This is the foot of a bench-top robot arm. It holds the first drive, the inlet electronics and the sockets. We need 2,000 a year, for dry rooms.

Datum: the drive's vertical axis at bench level, X forward, Z up.

- Drive: a 98 mm ring enters 17 mm deep from a joint plane at z = 140. Four of its M4 radial threads lie at z = 130, 35° to either side of ±Y. A 5 mm key toward +Y stands 2.2 mm proud over 12 mm. The drive hangs down to z = 48.
- Bench: M8 screws at (-22, ±83) and (-139, ±70).
- Circuit board, 72 x 70: M3 screws at x = -134 and -72, y = ±30, its seat at z = 39.6.
- Right flank: M12 sockets at about (x, z) = (-34, 58), (-34, 31) and (-62, 62). Rear: M20 at about z = 22.
- A light window, 70 x 9, upright on each flank, 81° from the front and centred at z = 47. The bracket behind it has two M3 threads, 78 mm apart up the wall, 60° from the front and centred at z = 49.
- A 6 mm hook must reach the brake at z = 55, 105° from the front toward +Y.

A caught arm loads it with 118 Nm, turning, or tilting about the shoulder's axis, which lies 333 mm above the bench. The elbow is 316 mm from that axis. The foot must fit in 250 x 210 mm.

One piece has to be column, electronics box and foot, at a volume that pays for a die. I die-cast it in aluminium A380 with 4.5 mm walls, mill the seats and paint it.

The column flares from 55 mm radius at the joint to 72 mm at the bench. A tail reaches 154 mm back over the board. Caught at the elbow with its upper arm upright, the arm is pushed with 118 / 0.316 = 373 N, which tilts the foot with 373 x (0.333 + 0.316) = 242 Nm. Tilting back over the tail's edge, the front bench screws have a lever of 154 - 22 = 132 mm, so 242 Nm pulls each with 242 / (2 x 0.132) = 920 N, which is little for an M8. All four screws sit in 12 mm wings, hollowed from below to avoid thick metal.

A thicker band round the top leaves stock for the bored seat and its shoulder. The keyway takes 118 / 0.049 = 2,400 N on 24 mm², or 100 MPa.

Board posts and bottom-plate bosses point down, along the core's pull. A rebate 3.5 mm deep keeps a 3 mm bottom plate off the bench. Spot faces give the sockets flat seats on the sloping walls, and a 7 mm hole admits the brake hook.

The part in build123d (millimetres):

```python
"""Base housing."""

import math
from bisect import bisect
from functools import cache
from itertools import accumulate
from types import SimpleNamespace
from typing import NamedTuple
from build123d import *

BASE_HEIGHT = 140
ARM_R = 55
GAP = 0.5                           # each link ends this far from the middle of a joint's gap
PILOT_PLAY = 0.04                   # added to the key's width for the keyway
LEAD_IN = 0.5
REAMER_SPARE = 0.5                  # a blind hole is drilled this much deeper than it is reamed
PITCH = {2: 0.4, 2.5: 0.45, 3: 0.5, 4: 0.7, 5: 0.8, 6: 1, 8: 1, 12: 1, 20: 1}
CLEARANCE = {2: 2.4, 2.5: 2.9, 3: 3.4, 4: 4.5, 5: 5.5, 6: 6.6, 8: 9}
SUNK_HEAD = 2.24                    # ISO 10642: head over thread
BOARD_T = 1.6


def sin(a):
    return math.sin(math.radians(a))


def cos(a):
    return math.cos(math.radians(a))


def tan(a):
    return math.tan(math.radians(a))


def polar(r, a):
    return r * cos(a), r * sin(a)


def ease(t):
    t = min(max(t, 0), 1)
    return t * t * (3 - 2 * t)


def blended(a, b, width):
    """Two bodies joined with a fillet."""
    h = max(width - abs(a - b), 0) / width if width else 0
    return min(a, b) - h ** 3 * width / 6


def trimmed(a, b, width):
    """What two bodies share, with a rounded edge."""
    return -blended(-a, -b, width)


def surface_point(form, start, way, wall):
    t = 0
    for _ in range(60):
        inside = -form(start[0] + t * way[0], start[1] + t * way[1], start[2] + t * way[2]) - wall
        t += inside
        if abs(inside) < 1e-4:
            break
    return t


def outline_of(form, plane, wall, count):
    """The closed outline that a plane cuts from a form, a wall's thickness under its surface."""
    centre, half = plane.origin, []
    for way in (plane.x_dir, plane.y_dir):
        ahead, behind = (surface_point(form, tuple(centre), tuple(way * s), wall) for s in (1, -1))
        centre += way * (ahead - behind) / 2
        half.append(way * (ahead + behind) / 2)

    def point(angle):
        way = (half[0] * cos(angle) + half[1] * sin(angle)).normalized()
        return centre + way * surface_point(form, tuple(centre), tuple(way), wall)

    rough = [point(360 * k / count) for k in range(count + 1)]
    run = [0, *accumulate((b - a).length for a, b in zip(rough, rough[1:]))]
    spots = [(bisect(run, s := run[-1] * k / count) - 1, s) for k in range(count)]
    points = [point(360 / count * (i + (s - run[i]) / (run[i + 1] - run[i]))) for i, s in spots]
    points, quarter = points * 2, count // 4
    heading = lambda k: ((points[k + 1] - points[k - 1]) * 8 - (points[k + 2] - points[k - 2])) / 12
    return Wire([Edge.make_spline(points[k:k + quarter + 1], [heading(k), heading(k + quarter) * 0.99], parameters=list(range(quarter + 1)), scale=False)
                 for k in range(count // 8, count, quarter)])


def faired(rows, steps):
    """Rows at even steps on the smooth curve that the given rows steer."""
    rows = [[2 * a - b for a, b in zip(*rows[:2])], *rows, [2 * b - a for a, b in zip(*rows[-2:])]]
    out = []
    for k in range((len(rows) - 3) * steps + 1):
        i = min(k // steps, len(rows) - 4)
        t = k / steps - i
        weights = ((1 - t) ** 3, 3 * t ** 3 - 6 * t * t + 4, 1 + 3 * t * (1 + t - t * t), t ** 3)
        out.append([sum(w * v for w, v in zip(weights, column)) / 6 for column in zip(*rows[i:i + 4])])
    return out


@cache
def sculpted(form, rungs, wall=0, steps=3, count=48):
    """Loft through the sections of a form. A rung (x, y, z, x, y, z, swing) spans a section from side to side; swing turns the section about Y."""
    planes = []
    for row in faired(rungs, steps):
        a, b = Vector(*row[:3]), Vector(*row[3:6])
        planes.append(Plane((a + b) / 2, x_dir=b - a, z_dir=Vector(cos(row[6]), 0, -sin(row[6])).cross(b - a)))
    return Solid.make_loft([outline_of(form, plane, wall, count) for plane in planes])


BASE_FOOT_R = 72
BASE_TAIL = 154
TAIL_HALF = 74
TAIL_TOP = dict(x=-55, z=103, slope=21)
TAIL_DRAFT = 3
TAIL_TAPER = 6
BASE_RUNGS = tuple((x, -60, z, x, 60, z, tip) for x, z, tip in (
    (-40, -30, 0), (-40, -4, 4), (-40, 24, 11), (-40, 48, 16), (-38, 66, 18), (-30, 80, 18), (-20, 92, 17), (-10, 104, 15), (-2, 116, 12), (0, 130, 8), (0, 146, 3), (0, 164, 0)))


def base_form(x, y, z):
    rise = (BASE_HEIGHT - z) / BASE_HEIGHT
    column = math.hypot(x, y) - ARM_R - 3 * rise - (BASE_FOOT_R - ARM_R - 3) * ease(rise * 0.85) / ease(0.85)
    walls = trimmed((abs(y) - TAIL_HALF) * cos(TAIL_TAPER) - x * sin(TAIL_TAPER), -x - BASE_TAIL, 40) + z * tan(TAIL_DRAFT)
    top = (z - TAIL_TOP["z"]) * cos(TAIL_TOP["slope"]) - (x - TAIL_TOP["x"]) * sin(TAIL_TOP["slope"]) + y * y / 280
    tail = trimmed(trimmed(walls, top, 26), x - 14 + z * tan(2 * TAIL_DRAFT), 24)
    return blended(column, tail, 16 * ease((BASE_HEIGHT + 4 - z) / 30))


def outline(points):
    """Closed outline for the current sketch. A third number rounds that corner; a list of points is a smooth curve from the point before it."""
    with BuildLine() as line:
        here = points[0][:2]
        for step in [*points[1:], points[0]]:
            to = step[-1] if isinstance(step, list) else step[:2]
            if isinstance(step, list):
                Spline(here, *step)
            elif math.dist(here, to) > 1e-6:
                Line(here, to)
            here = to
    face = Face(line.wire())
    for x, y, r in (p for p in points if not isinstance(p, list) and len(p) == 3):
        face = face.fillet_2d(r, [face.vertices().sort_by_distance((x, y, 0))[0]])
    return face if face.normal_at().Z > 0 else -face


def turned(points, plane=Plane.XY):
    """A body turned about the plane's normal from an outline of (radius, height)."""
    with BuildPart() as body:
        with BuildSketch(Plane(plane.origin, plane.x_dir, -plane.y_dir)):
            add(outline(points))
        revolve(axis=Axis(plane.origin, plane.z_dir))
    return body.part


def prism(points, plane, depth, taper=0):
    with BuildPart() as body:
        with BuildSketch(plane):
            add(outline(points))
        extrude(amount=depth, taper=taper)
    return body.part


def ring(bore, outside, z0, z1):
    return [(bore / 2, z0), (outside / 2, z0), (outside / 2, z1), (bore / 2, z1)]


class Bore(NamedTuple):
    """A drilled, reamed or tapped hole, or the seat of a head or a sleeve, from at along a direction. sink: the countersink's diameter; well: how far that goes on outward, above at."""
    at: tuple
    along: tuple
    d: float
    depth: float
    kind: str = "drill"
    blind: bool = False
    sink: float = 0
    well: float = 0


UP, DOWN = (0, 0, 1), (0, 0, -1)


def clear_holes(places, along, m, depth, sunk=False, well=0):
    return [Bore(tuple(at), tuple(along), CLEARANCE[m], depth, sink=round(SUNK_HEAD * m, 2) * sunk, well=well) for at in places]


def tapped_holes(places, along, m, depth, blind=False):
    return [Bore(tuple(at), tuple(along), m, depth, "tap", blind) for at in places]


def bore_body(hole):
    r, out = hole.d / 2, 0.6 if abs(hole.along[2]) < 0.999 else 0
    flare = min(hole.well, 0.5)
    mouth = [(hole.sink / 2 + flare, -hole.well), (hole.sink / 2 + flare, -flare), (r, hole.sink / 2 - r)] if hole.sink else [(r, -out)]
    less, spare = (PITCH[hole.d], 3 * PITCH[hole.d]) if hole.kind == "tap" else (0.2, REAMER_SPARE)
    core, deeper = (hole.d - less) / 2, hole.depth + spare
    floor = [(core, hole.depth), (core, deeper), (0, deeper + core * tan(31))] if hole.blind else [(0, hole.depth + core * tan(31) * (hole.kind == "sleeve"))]
    return turned([(0, mouth[0][1]), *mouth, (r, hole.depth), *floor], Plane(hole.at, z_dir=hole.along))


def drill(holes):
    """Cuts the holes in the current part."""
    add([bore_body(hole) for hole in holes], mode=Mode.SUBTRACT)


RING_SCREW_Z = 10                   # radial screws stand this far to each side of the gap
RING_END = 17
LEG_SCREWS = {1: (35, -35), -1: (145, -145)}        # the radial screws' angles from +Y, in two pairs
RING_KEY = SimpleNamespace(width=5, length=12, sunk=2.8, way=4.3, cutter=4)     # DIN 6885 B; it takes the torque of a ring of 98 off the screws: 118 Nm give 100 MPa on its flank
SENSOR_Z = 4.5
CUP_STAND = 3                       # from the output bearing to the gear's cup
PLATE_T = 5
WAVE_T = 1
STAR = SimpleNamespace(t=1.5, bore=22, play=0.25, root=18.6, tip=24.2, arms=3, width=40, flank_r=2.6, hole=2, hole_r=20, hole_angle=8)
BRAKE = SimpleNamespace(r=21.5, nose=5, nose_length=2.6, journal=6, bore=6.5, stroke=2.2, coil=12, height=15, pole=10, shim=0.2, spring=3.5, pocket=4, screws=17, foot=1.5, tail=2.5)
BOARD_GAP = 9
ENCODER = SimpleNamespace(disc=29, t=1.7, stand=1.3, r=11.24)       # a disc on each side of the board, 0.4 over its chip


def drive_sizes(**given):
    """The given sizes of a drive, and the heights that follow from them."""
    d = SimpleNamespace(**given)
    d.roller_z = -d.roller[2]
    d.disc_z = d.roller_z - d.disc_t
    d.cup_z = d.roller_z - CUP_STAND
    d.spline_back = d.cup_z - d.gear_length
    d.spline_front = d.spline_back + d.spline_t
    d.cam_back = d.spline_back + 0.2
    d.flange_back = d.cam_back - d.shaft_flange[1]
    d.bearing_front = d.flange_back - 0.7
    d.bearing_back = d.bearing_front - d.front_bearing[2]
    d.boss_back = d.bearing_back - 1
    d.wall_back = d.bearing_front - 3
    d.stack_front = d.wall_back - 1 - d.winding
    d.stack_back = d.stack_front - d.stack
    d.star_front = d.stack_back - d.winding - 1.5
    d.plate_front = d.star_front - STAR.t - 1.5
    d.plate_back = d.plate_front - PLATE_T
    d.rear_front = d.plate_front - 1 - WAVE_T
    d.rear_back = d.rear_front - d.rear_bearing[2]
    d.shaft_end = d.plate_back - BOARD_GAP + ENCODER.stand + ENCODER.t
    d.tube_end = d.plate_back - BOARD_GAP - BOARD_T - ENCODER.stand - ENCODER.t
    d.shaft_bore = d.tube + 2
    d.tube_seat = d.tube - 0.2
    d.sleeve_bore = d.rear_bearing[0] + 0.5
    d.rear_turn = 180 / d.tie_bolts     # the ribs, the board's spacers and the motor's leads stand midway between the tie bolts
    d.keyed = d.ring_screw == LARGE_SIZES["ring_screw"]
    d.hub_top = SENSOR_Z + d.hub_t
    d.anchor_r = d.ring / 2 - 5
    d.gauge_r = d.ring / 2 - 5.5
    return d


LARGE_SIZES = dict(
    name="Large", ring_name="Large", ring=98, ring_screw=4, rim=9, hub=52, hub_t=8, spoke=8, hub_pcd=40, hub_screw=(5, 14), pilot=24, dowel=(3, 10), dowel_r=22.5,
    roller=(60, 76, 8), seal=(64, 71), clamp=94, clamp_pcd=85, clamp_screws=(6, 0), disc_t=3, disc_pcd=54, disc_screw=(3, 8), disc_screws=(6, 15), skirt=92, web=0,
    boss=40, boss_t=3, cup_bore=20, cup_pcd=30, cup_screw=(4, 12), cup_screws=12, cup=62.4, ratio=160, gear_length=17, spline=85, spline_t=7, tie_bolts=12, tie_pcd=79, tie_bolt=(3, 16),
    cam_bore=20, cam_web=3, cam_pcd=30, cam_screw=(3, 8), shaft_flange=(37, 5), front_bearing=(20, 32, 7), rear_bearing=(17, 26, 5), tube=12,
    stator=69, stack=13, winding=4.5, winding_bore=44, rotor=41, rotor_bore=19, motor_tube=73, ribs=4, plate=86)
LARGE = drive_sizes(**LARGE_SIZES)
SEAT_STOCK = 0.8                    # what is left of it behind a seat is the drive's shoulder
SEAT_BAND = RING_END + 2
SCREW_SINK = 0.4
RELEASE_HOLE = dict(d=7, tilt=32, turn=35, in_scoop=(-24, -12), in_base=105)


def radial_screws(end, r, m, angles, wall):
    return [Bore(tuple(end.from_local_coords((*polar(r - SCREW_SINK, a), RING_SCREW_Z))), tuple(end.x_dir * -cos(a) - end.y_dir * sin(a)), CLEARANCE[m], wall, sink=round(SUNK_HEAD * m, 2), well=3)
            for a in angles]


def seat_keyway(end):
    k, r = RING_KEY, LARGE.ring / 2
    half = (k.width + PILOT_PLAY) / 2
    return prism([(r - 2, -half), (r + k.way, -half, k.cutter / 2), (r + k.way, half, k.cutter / 2), (r - 2, half)], end, RING_END)


def seat_profile(d):
    """What is cut away for a drive's ring: a bore with a lead-in, down to the shoulder."""
    return [(0, -1), (d.ring / 2 + LEAD_IN + GAP, -1), (d.ring / 2 + LEAD_IN + GAP, 0), (d.ring / 2, GAP + LEAD_IN), (d.ring / 2, RING_END), (0, RING_END)]


BASE_WALL = 4.5
BASE_LOFT = dict(steps=4, count=80)
WING = SimpleNamespace(t=12, front=-4, half=95, corner_x=-40, rear_half=79, draft=3, corner_cores=((-144, 59), (-136, 60.5), (-11, 75), (-11, 86), (-22, 73.5)))
TABLE_HOLES = ((-22, 83), (-139, 70))               # M8
SHEET_T = 3
BOTTOM = SimpleNamespace(z=SHEET_T + 0.5, rim=3.1, play=0.3, edge=((24, 64.4), (5, 72.4, 20), (-151, 55, 26)), bosses=((57, 27, 25), (-48, 60.5, 96), (-122, 52.5, 98)))      # bosses: x, y and the way to the wall
BASE_BOARD = SimpleNamespace(length=72, width=70, x=-103, z=39.6, pegs=((-2.5, 0), (31, 0)), posts=((-134, 30), (-134, -30), (-72, 30), (-72, -30)))
POST_R = 3.5
LIGHT = SimpleNamespace(angle=81, lean=9.5, skew=16, r=66.2, z=47, length=70, width=9, height=6.5, wedge=3.5, lip=1.5, slot=6.5, wall=2, play=0.3)
LAMP = SimpleNamespace(angle=60, lean=8, r=58, z=49, screws=78, width=12, flat=7, bend=22, flange=17)      # the brackets behind the lights
SIDE_SOCKETS = ((-34, 58), (-34, 31))               # x and z of the M12 sockets for the enabling device and the stop button
NETWORK_SOCKET = (-62, 62)
MAIN_SOCKET_Z = 22
SPOT_FACE = 0.8
BASE_END = Plane((0, 0, BASE_HEIGHT), (0, 1, 0), DOWN)


def leaning(angle, lean, r, z):
    """A plane on the column's flank: Z outward, X upward."""
    out = Vector(*polar(cos(lean), angle), sin(lean))
    return Plane((*polar(r, angle), z), Vector(*polar(-sin(lean), angle), cos(lean)), out)


def light_plane(side):
    return Plane(leaning(side * LIGHT.angle, LIGHT.lean, LIGHT.r, LIGHT.z).location * Rot(-side * LIGHT.skew, 0, 0))


def lamp_plane(side):
    return leaning(side * LAMP.angle, LAMP.lean, LAMP.r, LAMP.z)


def on_base(start, way):
    """The plane that touches the base's outside, seen from a point inside it."""
    way = Vector(way).normalized()
    return Plane(Vector(start) + way * surface_point(base_form, tuple(start), tuple(way), 0), way.cross(Vector(UP)), way)


def socket_planes():
    flank = (-sin(TAIL_TAPER), -cos(TAIL_TAPER), tan(TAIL_DRAFT))
    planes = [on_base((x, -55, z), flank) for x, z in (*SIDE_SOCKETS, NETWORK_SOCKET)] + [on_base((-140, 0, MAIN_SOCKET_Z), (-1, 0, tan(TAIL_DRAFT)))]
    return [plane.offset(-SPOT_FACE) for plane in planes]


SOCKET_THREADS = (12, 12, 12, 20)


def base_ring_screws():
    return radial_screws(BASE_END, ARM_R + 0.2, LARGE.ring_screw, LEG_SCREWS[1] + LEG_SCREWS[-1], 7)


def lamp_screws(side):
    plane, out = lamp_plane(side), []
    for end in (1, -1):
        foot = plane.origin + plane.x_dir * end * LAMP.screws / 2
        grip = (on_base(foot, plane.z_dir).origin - foot).length - SCREW_SINK
        out += clear_holes([foot + plane.z_dir * grip], -plane.z_dir, 3, grip + 0.5, sunk=True, well=2)
    return out


def base_release_hole():
    wall = on_base((0, 0, BASE_HEIGHT + LARGE.plate_back - BRAKE.height - 1), (*polar(1, RELEASE_HOLE["in_base"]), 0))
    return Bore(tuple(wall.origin + wall.z_dir), tuple(-wall.z_dir), RELEASE_HOLE["d"], BASE_WALL + 3)


def board_screw_places(z):
    return [(*p, z) for p in BASE_BOARD.posts]


def bottom_screw_places(z):
    return [(x, side * y, z) for x, y, _ in BOTTOM.bosses for side in (1, -1)]


def bottom_rebate():
    with BuildSketch() as rebate:
        add(outline([*BOTTOM.edge, *((x, -y, *r) for x, y, *r in BOTTOM.edge[::-1])]))
        Circle(BASE_FOOT_R - BOTTOM.rim)
    return rebate.sketch.face()


def base_holes():
    return (base_ring_screws() + [base_release_hole()] + lamp_screws(1) + lamp_screws(-1) + clear_holes([(x, side * y, 0) for x, y in TABLE_HOLES for side in (1, -1)], UP, 8, WING.t)
            + tapped_holes(board_screw_places(BASE_BOARD.z) + bottom_screw_places(BOTTOM.z), UP, 3, 8, True)
            + [Bore(tuple(plane.origin), tuple(-plane.z_dir), m, BASE_WALL + 0.5, "tap") for plane, m in zip(socket_planes(), SOCKET_THREADS)])


def base_outside():
    w = WING
    half = [(w.front, w.half, 12), (w.corner_x, w.half, 60), (4 - BASE_TAIL, w.rear_half, 10)]
    with BuildPart() as body:
        add(prism([*half, *((x, -y, r) for x, y, r in half[::-1])], Plane.XY.offset(-1), w.t + 1, w.draft))
        fillet(body.faces().sort_by(Axis.Z)[-1].edges(), 2.5)
        add(sculpted(base_form, BASE_RUNGS, 0, **BASE_LOFT))
    return body.part


def base_room():
    r, band = LARGE.ring / 2 - SEAT_STOCK, BASE_HEIGHT - SEAT_BAND
    with BuildPart() as room:
        add(sculpted(base_form, BASE_RUNGS, BASE_WALL, **BASE_LOFT))
        add(turned([(r, band), (r + 14, band - 3), (70, 200), (r - 3, 200)]), mode=Mode.SUBTRACT)
        add([turned([(0, 0), (POST_R, 0), (POST_R + 1.3, 70), (0, 70)], Plane(at)) for at in board_screw_places(BASE_BOARD.z)], mode=Mode.SUBTRACT)
        for side in (1, -1):
            for x, y, way in BOTTOM.bosses:
                rib = [(-POST_R, 0.5 - POST_R, 2.8), (8, -POST_R - 1), (8, POST_R + 1), (-POST_R, POST_R - 0.5, 2.8)]
                add(prism(rib, Plane((x, side * y, SHEET_T), (*polar(1, side * way), 0), UP), 90, -1), mode=Mode.SUBTRACT)
            plane, half = lamp_plane(side), LAMP.width / 2
            add(prism([(half - 1, 0), (half + 5, 12), (-half - 5, 12), (1 - half, 0)], Plane(plane.origin - plane.x_dir * (LAMP.z - BOTTOM.z - 1), plane.y_dir, plane.x_dir), 175), mode=Mode.SUBTRACT)
    return room.part


def wing_pockets():
    """Cored from below: the wings' hollows, and leads for the table screws."""
    (x0, _), (x1, _) = TABLE_HOLES
    pocket = prism([(x0 - 8, 72, 3), (x0 - 8, 90.5, 3), (x1 + 9, 77.5, 3), (x1 + 9, 60.5, 3)], Plane.XY.offset(-1), WING.t - 3, 4)
    return ([pocket, pocket.mirror(Plane.XZ)]
            + [turned([(0, -1), (4.1, -1), (3.4, WING.t), (0, WING.t)], Plane((x, side * y, 0))) for x, y in TABLE_HOLES for side in (1, -1)]
            + [turned([(0, -1), (3.2, -1), (2.5, WING.t - 4), (0, WING.t - 4)], Plane((x, side * y, 0))) for x, y in WING.corner_cores for side in (1, -1)])


def point(frame, *p):
    return [round(v, 3) for v in (frame * Pos(*p)).position]


with BuildPart() as base:
    add(base_outside())
    add([base_room(), *wing_pockets()], mode=Mode.SUBTRACT)
    with Locations((0, 0, 0)):
        Box(400, 400, BASE_HEIGHT - GAP, align=(Align.CENTER, Align.CENTER, Align.MIN), mode=Mode.INTERSECT)
    add(turned(seat_profile(LARGE), Plane((0, 0, BASE_HEIGHT), z_dir=DOWN)), mode=Mode.SUBTRACT)
    add(seat_keyway(BASE_END), mode=Mode.SUBTRACT)
    for side in (1, -1):
        with BuildSketch(light_plane(side)):
            SlotOverall(LIGHT.length, LIGHT.width)
        extrude(amount=LIGHT.height, mode=Mode.SUBTRACT)
        with BuildSketch(light_plane(side)):
            SlotOverall(LIGHT.length - 2 * LIGHT.lip, LIGHT.width - 2 * LIGHT.lip)
        extrude(amount=-LIGHT.slot, mode=Mode.SUBTRACT)
    extrude(bottom_rebate(), BOTTOM.z, mode=Mode.SUBTRACT)
    add([turned(ring(0, m + 8, 0, 5), plane) for plane, m in zip(socket_planes(), SOCKET_THREADS)], mode=Mode.SUBTRACT)
    drill(base_holes())

result = base.part
```
